Design the nut that takes up the end play of a rotary table's spindle. It is set at assembly, must then hold its setting, and comes off for service. Heights are from its bearing face toward the table's open back.

- It bears on a loose bronze ring, 59 mm outside and 30.2 mm inside.
- The spindle's thread, M30 x 1.5, runs 16 mm past the ring.
- The recess round it is 62 mm across. The machine table lies at 18 mm and must not be touched.
- It can be turned and locked only from the open back.
- It carries 460 N along the axis. Locking must remove the thread's play without marking the thread.
- Oil and fine chips are present.
- We need 1,500 a year.

With access only from behind, both the turning and the locking have to be done through the rear face. The nut is turned from free-cutting steel 11SMnPb30, 55 mm across and 12 mm thick, and blackened.

A 1.5 mm slit, 7.5 mm above the bearing face, separates a 3 mm tongue. An M4 screw draws the tongue toward the body of the nut, so their threads press on opposite flanks of the spindle's thread and grip it without a screw point touching it. The slit runs 10 mm past the axis, which lets the tongue bend.

Two 4.5 mm holes, 45 mm apart, take a pin spanner. They are 9 mm deep and so reach 4.5 mm into the solid part beyond the slit; otherwise the spanner would twist only the tongue. The screw's head sits in a 1 mm notch and ends at 15 mm, 3 mm short of the machine table.

CAD program (build123d, mm):

```python
"""Spindle nut."""

from build123d import *

EDGE = 0.5
CLEAR = {4: 4.5, 6: 6.6, 10: 11}
SPINDLE_M = 30
NUT_D, NUT_T, NUT_PCD, PIN_HOLE, PIN_DEEP, NUT_SINK, NUT_NOTCH = 55, 12, 45, 4.5, 9, 1, 8
SLIT_AT, SLIT_W, SLIT_X = 7.5, 1.5, -10  # the tongue springs far enough to take up the thread's play
UP = (Align.CENTER, Align.CENTER, Align.MIN)
DOWN = (Align.CENTER, Align.CENTER, Align.MAX)
CUT = Mode.SUBTRACT


def step(d, z0, z1, c0=0, c1=0):
    """One diameter of a turned outline, with its chamfers (negative in a bore)."""
    return [(d - 2 * c0, z0)] * bool(c0) + [(d, z0 + abs(c0)), (d, z1 - abs(c1))] + [(d - 2 * c1, z1)] * bool(c1)


def turned(outside, inside=None, mode=Mode.ADD):
    """Revolves what lies between two outlines of (diameter, z), both with z rising."""
    inside = inside or [(0, outside[0][1]), (0, outside[-1][1])]
    with BuildSketch(Plane.XZ) as section:
        Polygon([(d / 2, z) for d, z in outside + inside[::-1]], align=None)
    revolve(section.sketch, Axis.Z, mode=mode)


def drilled(d, depth):
    Cylinder(d / 2, depth, align=DOWN, mode=CUT)


with BuildPart() as nut:
    turned(step(NUT_D, 0, NUT_T, EDGE, EDGE), step(SPINDLE_M, 0, NUT_T))
    with Locations((SLIT_X + NUT_D / 2, 0, SLIT_AT)):
        Box(NUT_D, NUT_D, SLIT_W, align=UP, mode=CUT)
    with Locations((0, NUT_PCD / 2, NUT_T), (0, -NUT_PCD / 2, NUT_T)):
        drilled(PIN_HOLE, PIN_DEEP)
    with Locations((NUT_PCD / 2, 0, NUT_T)):
        drilled(4, NUT_T)
        drilled(CLEAR[4], NUT_T - SLIT_AT)
    with BuildSketch(Plane.XY.offset(NUT_T)):
        SlotCenterPoint((NUT_D / 2, 0), (NUT_PCD / 2, 0), NUT_NOTCH)
    extrude(amount=-NUT_SINK, mode=CUT)

result = nut.part
```
